Under each motor of a 319 g indoor drone sits a support for the bumper rail that keeps walls off the propeller. Datum: motor axis, z = 0 on the underside of the motor's mounting pad, the arm running toward +x.
- Pad: 3.4 mm thick with a 5.5 mm central hole. The arm steps down below it at x 7.8.
- Four M2 x 8 cap screws, on a 12 mm circle at 45° to the arm, pass up through this part and the pad into 2.4 mm of thread.
- Rail: three bosses at radius 48.6, at 115°, 180° and 245°, undersides at z 23.5. Each has a pocket 3.4 x 1.9 mm, 2 mm deep, its mouth opened to 3.9 x 2.4 mm for 0.4 mm, long side along the rail.
- Blades sweep a radius of 37.6 mm between z 15 and 22.
- Load: a wall hit at 1 m/s, 0.16 J inward.
- Moulds may not have moving cores.
- 1,200 a year, indoors.

The part must bend a long way and spring back, and 1,200 a year repay a simple mould, so it is injection moulded in PA6-GF30.

Three curved ribs run out flat under the blades and then turn up to the rail, more than 8 mm outside the tips. They are 2.7 mm thick with 0.6° of draft. A groove in each outer face is only 0.4 mm deep near the hub, where the rib is bent most, and 1.3 mm near the rail.

The hub is 14.8 mm square, so it ends 0.4 mm short of the arm's step. A 5.1 mm pilot centres it in the pad. The screw heads sink 0.9 mm, which leaves 1.8 mm under them and lets the M2 x 8 use the motor's full thread.

Each rib ends in a 3.8 x 2.3 mm tenon, 0.2 mm a side larger than the pocket. Ultrasonic welding melts it in.

The part in FreeCAD (millimetres):

```python
"""Guard spider. About the motor's axis, open toward +x, its underside on z = 0: a hub and three grooved ribs.

This z = 0 is 2.7 below the brief's, which is the pad's underside. PAD_TOP, RAIL_Z and GUARD_Z are heights above the drone's belly.
"""

import math
import FreeCAD as App
import Part
from FreeCAD import Vector

PAD_TOP = 43
PAD_T = 3.4
PAD_RELIEF = 5.5
MOTOR_PCD = 12  # standard motor face: four M2 on a 12 circle, here at 45 degrees to the arm
PLAY = 0.2
LEAD_IN = 0.3
SCREW_CLEAR = 2.4
RAIL_Z = 63.1
RIB_SPREAD, RIB_W, RIB_T, RIB_GROOVE, RIB_FOOT, RIB_R, RIB_LEAN = 65, 3.9, 2.7, 1.7, 12, 48.6, 0.9
GROOVE_DEEP, RIB_EDGE, GUARD_BLEND = (0.4, 1.3), 0.4, 1.2  # the groove runs out toward the hub, where the rib is bent most
GROOVE_LAND = 0.4  # under the boss
TENON, TENON_H, DRAFT = (3.8, 2.3), 1.6, 0.6
GUARD_HUB, GUARD_HUB_R, GUARD_SINK, GUARD_PILOT, HEAD_SEAT_D = 14.8, 3.2, 0.9, 1.4, 4.2
GUARD_Z = PAD_TOP - PAD_T - RIB_T
RIB_TOP = RAIL_Z - GUARD_Z


def motor_holes():
    angles = [math.radians(a) for a in (45, 135, 225, 315)]
    return [Vector(MOTOR_PCD / 2 * math.cos(a), MOTOR_PCD / 2 * math.sin(a), 0) for a in angles]


def rib_line(foot, top):
    """A rib's centre line in its own plane, moved outward by foot at the hub and by top at the rail."""
    z, r = RIB_T / 2 - foot, RIB_R + top
    curve = Part.BezierCurve()
    curve.setPoles([
        Vector(RIB_FOOT, 0, z),
        Vector(RIB_FOOT + 0.76 * (r - RIB_FOOT), 0, z),
        Vector(r - RIB_LEAN, 0, RIB_TOP - 0.68 * (RIB_TOP - z)),
        Vector(r, 0, RIB_TOP),
    ])
    return curve


def rib_places(shape):
    """Copies of a shape drawn along +x, one at each rib."""
    return [shape.rotated(Vector(0, 0, 0), Vector(0, 0, 1), 180 + a) for a in (-RIB_SPREAD, 0, RIB_SPREAD)]


def rib_strip(inner, outer, root, foot_width, draft, top):
    """A strip between two of a rib's lines, its sides drafted from foot_width at z = 0."""
    upper, lower = rib_line(*inner), rib_line(outer, outer)
    start, end = upper.StartPoint, lower.StartPoint
    profile = Part.Wire([
        upper.toShape(),
        Part.LineSegment(upper.EndPoint, lower.EndPoint).toShape(),
        lower.toShape(),
        Part.LineSegment(end, Vector(root, 0, end.z)).toShape(),
        Part.LineSegment(Vector(root, 0, end.z), Vector(root, 0, start.z)).toShape(),
        Part.LineSegment(Vector(root, 0, start.z), start).toShape(),
    ])
    strip = Part.Face(profile).translated(Vector(0, -RIB_W, 0)).extrude(Vector(0, 2 * RIB_W, 0))
    low, high = (foot_width / 2 + z * math.tan(math.radians(draft)) for z in (-3, top))
    section = Part.makePolygon([
        Vector(0, -low, -3), Vector(0, low, -3), Vector(0, high, top), Vector(0, -high, top), Vector(0, -low, -3),
    ])
    return strip.common(Part.Face(section).extrude(Vector(2 * RIB_R, 0, 0)))


def upright_edges(shape):
    return [e for e in shape.Edges if e.BoundBox.ZLength > RIB_T / 2]


rib = rib_strip((-RIB_T / 2, -RIB_T / 2), RIB_T / 2, 0, RIB_W, DRAFT, RIB_TOP + 1)
rib = rib.makeFillet(RIB_EDGE, [e for e in rib.Edges if e.Length > 2 * RIB_W])
rib = rib.cut(rib_strip([RIB_T / 2 - deep for deep in GROOVE_DEEP], RIB_T, RIB_FOOT - 2, RIB_GROOVE, -DRAFT, RIB_TOP - GROOVE_LAND))

# tenon for the rail
r, y = TENON[1] / 2, (TENON[0] - TENON[1]) / 2
a, b = Vector(RIB_R + r, y, RIB_TOP), Vector(RIB_R - r, y, RIB_TOP)
c, d = Vector(RIB_R - r, -y, RIB_TOP), Vector(RIB_R + r, -y, RIB_TOP)
slot = Part.Wire([
    Part.Arc(a, Vector(RIB_R, y + r, RIB_TOP), b).toShape(),
    Part.LineSegment(b, c).toShape(),
    Part.Arc(c, Vector(RIB_R, -y - r, RIB_TOP), d).toShape(),
    Part.LineSegment(d, a).toShape(),
])
tenon = Part.Face(slot).extrude(Vector(0, 0, TENON_H))
tenon = tenon.makeChamfer(LEAD_IN, [e for e in tenon.Edges if e.CenterOfMass.z > RIB_TOP + TENON_H - 0.01])
rib = rib.fuse(tenon).removeSplitter()

hub = Part.makeBox(GUARD_HUB, GUARD_HUB, RIB_T, Vector(-GUARD_HUB / 2, -GUARD_HUB / 2, 0))
hub = hub.makeFillet(GUARD_HUB_R, upright_edges(hub))
stub_w = RIB_W - 0.2
stub = Part.makeBox(RIB_FOOT, stub_w, RIB_T, Vector(0, -stub_w / 2, 0))
hub = hub.fuse(rib_places(stub)).removeSplitter()

# blend the ribs into the hub, leaving the ends of the hub's own corner arcs
corner = math.hypot(GUARD_HUB / 2, GUARD_HUB / 2 - GUARD_HUB_R)
blends = []
for e in upright_edges(hub):
    radius = math.hypot(e.CenterOfMass.x, e.CenterOfMass.y)
    if radius < RIB_FOOT and abs(radius - corner) > 0.01:
        blends.append(e)
hub = hub.makeFillet(GUARD_BLEND, blends)
hub = hub.makeFillet(RIB_EDGE, [e for e in hub.Edges if e.CenterOfMass.z < 0.01])

# pilot in the pad's hole
pilot = Part.makeCylinder(PAD_RELIEF / 2 - PLAY, RIB_T + GUARD_PILOT)
pilot = pilot.makeChamfer(LEAD_IN, [e for e in pilot.Edges if e.CenterOfMass.z > RIB_T + GUARD_PILOT - 0.01])

spider = hub.fuse(rib_places(rib) + [pilot]).removeSplitter()
spider = spider.cut(Part.makeCone(1.4, 1.3, RIB_T + GUARD_PILOT))
for p in motor_holes():
    spider = spider.cut(Part.makeCylinder(SCREW_CLEAR / 2, RIB_T, p))
    spider = spider.cut(Part.makeCylinder(HEAD_SEAT_D / 2, GUARD_SINK, p))

result = spider
Part.show(result)
```
